Air must be let out of a water pump at its top. Your part fills a G1/2 port there and carries the small screw that opens and shuts the vent.

All sizes count outward from the port's flat face, which stands upright. The port is threaded 17 mm deep. Its mouth has a recess 28 mm across and 2 mm deep for an O-ring 23 × 2.5, which your part must squeeze. The port lies in an arch 50 mm wide, through a wall whose outside is 17 mm from the face.

The vent screw is M8 with a 90° cone point, 2.4 to 6 mm across. Its thread runs from 8 to 21 mm behind the tip, and its hexagon starts at 24 mm. Air and water leave through the screw itself: a 2 mm cross hole, 5 mm behind the tip, leads into a 3.5 mm bore that opens at its outer end. Shut, the cone must seal, and the hexagon must stand outside the wall.

Pressure is 25 bar, which pushes on the O-ring's 28 mm circle with 1.5 kN. The water reaches 80 °C and may be chlorinated. One per pump, 1,500 a year.

One turned piece serves as plug and as valve seat. Every feature except the hexagon is round, and 1,500 a year suits bar work. It is 316 because of the chlorine.

A 4 mm bore comes from the wet end and meets the wider M8 hole 4.6 mm inside the port's face. The screw's cone closes on the edge between them. At 25 bar the water pushes on it with only 2.5 × π × 2² = 31 N, so a small screw holds it.

With the seat at that depth, the screw's hexagon stands 18.6 mm from the face when shut. The plug is 17 mm high, level with the wall's outside. So the hexagon can be reached, and 1.6 mm stays free under it: the cone always seats first.

The collar is 31 mm across. It covers the 28 mm recess and stops on metal, which squeezes the O-ring from 2.5 to 2 mm however hard the plug is tightened. The plug's own hexagon is 22 mm.

The part in build123d (millimetres):

```python
"""Vent plug."""

import math
from build123d import *

PITCH = {4: 0.7, 5: 0.8, 6: 1, 8: 1.25, 10: 1.5, 12: 1.75, 16: 2, 20: 2.5}
G_HALF = 20.96
PLUG_L = 14
PLUG_NECK = 3
PLUG_NECK_D = 18
PLUG_COLLAR = 3
PLUG_COLLAR_D = 31
PLUG_FLATS = 22
PLUG_H = 17
VENT_SEAT_D = 4
CUT = Mode.SUBTRACT


def up(z):
    return Pos(0, 0, z)


def rounded(points):
    """For each corner of a closed line its point, or the start, middle and end of its arc."""
    spots, result = [Vector(*point[:2]) for point in points], []
    for k, (spot, (_, _, *radius)) in enumerate(zip(spots, points)):
        if not any(radius):
            result.append([spot])
            continue
        back, ahead = ((spots[(k + step) % len(spots)] - spot).normalized() for step in (-1, 1))
        half = math.radians(back.get_angle(ahead)) / 2
        reach, bow = radius[0] / math.tan(half), radius[0] / math.sin(half) - radius[0]
        result.append([spot + back * reach, spot + (back + ahead).normalized() * bow, spot + ahead * reach])
    return result


def outline(*points, on=Plane.XZ):
    bends = rounded(points)
    with BuildSketch(on) as sketch:
        make_face([*[Edge.make_three_point_arc(*bend) for bend in bends if bend[1:]],
                   *[Edge.make_line(a[-1], b[0]) for a, b in zip(bends, [*bends[1:], bends[0]]) if (a[-1] - b[0]).length > 1e-6]])
    return sketch.sketch


def turned(*points):
    with BuildPart() as body:
        revolve(outline(*points), Axis.Z)
    return body.part


def hexagon(flats, height, z=0):
    with BuildPart() as body:
        with BuildSketch(Plane.XY.offset(z)):
            RegularPolygon(flats / 2, 6, major_radius=False)
        extrude(amount=height)
    return body.part


def copies(shape, places):
    return [place * shape for place in places]


def drills(places, d, depth, lead=1):
    """Drilled holes with their points; the places' z axes point out of the metal."""
    return copies(turned((0, lead), (d / 2, lead), (d / 2, -depth), (0, -depth - 0.3 * d)), places)


def taps(places, d, depth, drilled=None):
    """Tapped holes; the drill goes three pitches deeper, unless told otherwise."""
    core, end = (d - PITCH[d]) / 2, drilled or depth + 3 * PITCH[d]
    return copies(turned((0, 1), (d / 2, 1), (d / 2, -depth), (core, -depth), (core, -end), (0, -end - 0.6 * core)), places)


def plug_body(height):
    thread, neck, corner = G_HALF / 2, PLUG_NECK_D / 2, PLUG_FLATS / 2 + 1.5
    with BuildPart() as plug:
        add(turned((0, PLUG_COLLAR), (corner, PLUG_COLLAR), (corner, height - 1), (corner - 2, height), (0, height)))
        add(hexagon(PLUG_FLATS, height), mode=Mode.INTERSECT)
        add(turned((0, -PLUG_L), (thread - 1.3, -PLUG_L), (thread, 1.3 - PLUG_L), (thread, -PLUG_NECK), (neck, -PLUG_NECK), (neck, 0), (PLUG_COLLAR_D / 2, 0),
                   (PLUG_COLLAR_D / 2, PLUG_COLLAR), (0, PLUG_COLLAR)))
    return plug.part


with BuildPart() as plug:
    add(plug_body(PLUG_H))
    add([*taps([up(PLUG_H)], 8, PLUG_H), *drills([up(0)], VENT_SEAT_D, PLUG_L)], mode=CUT)

result = plug.part
```
